Eighty of these a year face both sides of a thin wall that braces a folding quadrotor arm in flight. In the flat state, from the craft's centre, the wall is hinged to a floor along y = 0 from x = 22 to 52 mm and folds 110°. A link is hinged to it along a line through the centre at 13°, used from 23 to 36 mm along that line, and also folds 110°. At (52, 0) a film seam rises at 95° to the x axis and joins the next wall; it folds by up to about 70° when the arm folds. That wall's teeth hold the film from 2 to 3.4 mm and from 5.4 to 6.8 mm up the seam. The seam presses on the wall with about 1 N at full thrust, and its 0.025 mm film must not buckle. Film and adhesive between the two faces are 0.365 mm thick.

All three hinges fix an edge, so the wall becomes a wedge that grows from the centre outwards. It is laser-cut from 0.3 mm phenolic laminate with the rest of its sheet.

Floor and link edges both stop 0.9 mm from their hinge lines, which leaves about 0.24 mm between skins at 110°. The sloping top therefore runs parallel to the 13° line, until the wall is 9 mm high at x = 43 mm; from there the top is level.

The seam edge stands 0.5 mm off its line. That alone would leave a wide strip of bare film in compression. Two teeth, each 1.4 mm wide, reach to 0.2 mm from the line at 3.7 and 7.1 mm up. They alternate with the other wall's teeth, so the two walls take turns in supporting the film.

The corner where the hinges meet is cut back by 0.6 mm.

The model, in CadQuery:

```python
"""Inner wall skin."""

from math import cos, radians, sin, tan
import cadquery as cq

SKIN = 0.3
WIDE_GAP, NARROW_GAP = 0.9, 0.5  # from a hinge line to the skins, which stay 0.25 apart in folds of 110 and 70 degrees
RELIEF = 0.6  # off the tiles' corners at the vertex
VERTEX = 52  # where the floor hinge and the seam meet
ARM_START = 22
SECTOR = 85  # of each wall at the vertex
WEDGE = 180 - 2 * SECTOR  # bare film between the walls of the flat blank, which is pleated out
TRIM = 13  # of the link's hinge line, which runs through the centre; the sloping top is parallel to it
WALL_H = 9
SEAM_START, TOOTH_W, TOOTH_PITCH, TOOTH_GAP, TEETH = 2, 1.4, 1.7, 0.2, 4


def sind(a): return sin(radians(a))


def cosd(a): return cos(radians(a))


def tand(a): return tan(radians(a))


def seam_edge(height):
    """How far from the vertex a wall's edge lies at that height, beside the hinge between the walls."""
    return height / tand(SECTOR) + NARROW_GAP / sind(SECTOR)


def teeth(thickness):
    """Every second tooth of the seam."""
    return (
        cq.Workplane("XY", origin=(VERTEX, 0, 0))
        .transformed(rotate=(0, 0, SECTOR + WEDGE))
        .pushPoints([(SEAM_START + i * TOOTH_PITCH, TOOTH_GAP) for i in range(1, TEETH, 2)])
        .rect(TOOTH_W, NARROW_GAP, centered=False)
        .extrude(thickness)
    )


def inner_wall(thickness):
    drop = WIDE_GAP / cosd(TRIM)
    corner = (VERTEX - seam_edge(WIDE_GAP), WIDE_GAP)
    tile = (
        cq.Workplane("XY")
        .polyline([
            (ARM_START, WIDE_GAP),
            corner,
            (VERTEX - seam_edge(WALL_H), WALL_H),
            ((WALL_H + drop) / tand(TRIM), WALL_H),
            (ARM_START, ARM_START * tand(TRIM) - drop),
        ])
        .close()
        .extrude(thickness)
        .edges("|Z").edges(">X")
        .chamfer(RELIEF)
    )
    return tile.union(teeth(thickness))


result = inner_wall(SKIN)
```
